This frame holds the lens window of a dive housing and lets a repairer change it with a small screwdriver. All heights are in mm from the housing's flat boss, on the lens axis.

- The boss is 38 square, with corners of radius 5.5.
- The pane is glass, 31 across and 2 thick. It must end up lying on the boss, at 0.
- An O-ring under the pane pushes back with up to 2 N per mm of its length, about 170 N in all. Water pushes the pane the other way, on to the boss.
- Eight pan-head tapping screws, 1.6 × 6, with heads 3 across and 1.3 high, enter the boss at (±8, ±17) and (±17, ±8). The holes there are 4.4 deep.
- A view of 100° from a point 6.2 below the boss must stay clear.
- Salt water, sand and knocks. Make 200,000 a year.

Water helps to hold the pane, so the frame only has to squeeze the O-ring. That is about 21 N a screw, which polycarbonate carries easily. It is a plain two-plate injection moulding, parted at the back face, with every hole and notch along the draw.

The frame is 39 mm square and 3.6 thick. A pocket 31.8 across and 2.0 deep takes the pane, so frame and pane reach the boss together. The 28 mm bore leaves a 1.5 mm ledge over the pane's edge. From there the opening flares to 31 mm at the front, which gives a clear view of 115°.

The screws seat at 2.2 mm, so 3.8 mm of thread enters the boss and stays short of the hole's end. Their heads end 0.1 mm below the front face. The notches round them run out through the frame's edge, which lets sand wash away. Four blind hollows from behind thin the thick corners.

The part in CadQuery (millimetres):

```python
"""Bezel."""

import math
import cadquery as cq

DRAFT = 1
PLAY = 0.2  # of a screw in its hole, on the diameter
BEZEL_W, BEZEL_R, BEZEL_T = 39, 6, 3.6
BEZEL_BORE, BEZEL_MOUTH = 28, 31
PANE_D, PANE_T = 31, 2
SCREW_D = 1.6
SCREW_SEAT = 2.2
NOTCH_W = 3.4
SCREWS = [p for a in (-8, 8) for b in (-17, 17) for p in ((a, b), (b, a))]
CORING_D, CORING_PITCH = 5, 28.5


def turned(points):
    """A solid of revolution about z through (radius, height) points."""
    return cq.Workplane("XZ").polyline(points).close().revolve(360, (0, 0, 0), (0, 1, 0))


bezel = (
    cq.Workplane("XY")
    .placeSketch(cq.Sketch().rect(BEZEL_W, BEZEL_W).vertices().fillet(BEZEL_R))
    .extrude(BEZEL_T, taper=DRAFT)
    .faces(">Z")
    .edges()
    .fillet(0.8)
)
bezel = bezel.cut(
    turned([(0, 0), (PANE_D / 2 + 0.4, 0), (PANE_D / 2 + 0.35, PANE_T), (BEZEL_BORE / 2, PANE_T), (BEZEL_BORE / 2 + 0.05, PANE_T + 0.7),
            (BEZEL_MOUTH / 2, BEZEL_T), (0, BEZEL_T)])
)

for x, y in SCREWS:
    if abs(x) > abs(y):
        outward, angle = (x + math.copysign(2, x), y), 0
    else:
        outward, angle = (x, y + math.copysign(2, y)), 90
    notch = (
        cq.Workplane("XY", origin=(0, 0, SCREW_SEAT))
        .center(*outward)
        .slot2D(4 + NOTCH_W, NOTCH_W, angle)
        .extrude(BEZEL_T)
    )
    bezel = bezel.cut(notch)

screw_holes = cq.Workplane("XY").pushPoints(SCREWS).circle((SCREW_D + PLAY) / 2).extrude(BEZEL_T)
coring = (
    cq.Workplane("XY")
    .rarray(CORING_PITCH, CORING_PITCH, 2, 2)
    .circle(CORING_D / 2)
    .extrude(BEZEL_T - 2, taper=DRAFT)
)

result = bezel.cut(screw_holes).cut(coring)
```
